A hinged flap covers the socket of an outdoor car charger, and a ring-shaped seal must keep spray out when it is shut yet let water drain from the socket. Radii are from the socket's horizontal axis and heights from the face on which the seal lies. A collar of 28.9 mm radius stands inside it; a bezel 2 mm up clamps it from 35.9 mm radius outward, and a button sleeve limits it to 39.3 mm. The closed flap brings down a round rib, 32.6 to 34 mm in radius, to a height of 2.8 mm. At the bottom, a 16 mm wide channel in the bezel, with its floor 3.9 mm up, leads water away. The flap is held only by a light hand latch. Sun, rain and -30 to 50 °C act on the seal, of which 20,000 are needed a year.

A light latch cannot squeeze a solid ring, so the flap's rib bends a thin lip instead. EPDM withstands sun and ozone and stays flexible at -30 °C.

The outer edge is 2.4 mm thick. The bezel presses it to 2 mm, a squeeze of 0.4 / 2.4 = 17%, which holds and seals it without adhesive. With radii of 29.3 and 38.8 mm, the ring clears the collar by 0.4 mm and the button sleeve by 0.5 mm.

The lip is about 0.9 mm thick and slopes outward to a height of 3.8 mm. The rib stops at 2.8 mm and so bends it by 1 mm. Under the lip's tip there are 2 mm of free space, which leaves another 1 mm for a flap that sits deep.

At the bottom, a notch removes the lip and the inner wall above a 1 mm floor. It narrows from about 19 mm inside to 16 mm at the lip's tip. It ends at a radius of 34.7 mm, in the free space between the tip, which reaches out to 34.5 mm, and the outer edge at 35.2 mm. A notch right through the clamped outer edge would miss the channel, whose floor is 3.9 mm up, and leave a gap of 1 mm under the bezel, where water runs in behind. The outer edge therefore stays whole and turns the water out over the bezel into the channel.

The ring is compression moulded and parted between its sealing faces, so flash stays off the lip.

The model, in CadQuery:

```python
"""Flap seal."""

import cadquery as cq

DRAIN_W = 16
NOTCH_R = 34.7  # between the lip's tip and the outer edge

# drawn free: the bezel squeezes its edge, and the flap's ring bends its lip down by 1
seal = (
    cq.Workplane("XZ")
    .polyline([(29.3, 0), (38.8, 0), (38.8, 2.4), (35.4, 2.4), (35.2, 1), (31.2, 1), (31.2, 1.7), (34.5, 3), (34.2, 3.8),
               (30.9, 2.6), (29.3, 2.6)])
    .close()
    .revolve(360, (0, 0, 0), (0, 1, 0))
)

# a notch lets the socket drain past the lip; the clamped outer edge stays whole and turns the water into the bezel's channel
notch = (
    cq.Workplane("XY", origin=(0, 0, 1))
    .polyline([(-DRAIN_W / 2 - 2, -27), (2 - DRAIN_W / 2, -40), (DRAIN_W / 2 - 2, -40), (DRAIN_W / 2 + 2, -27)])
    .close()
    .extrude(3)
    .intersect(cq.Workplane("XY").circle(NOTCH_R).extrude(5))
)

result = seal.cut(notch)
```
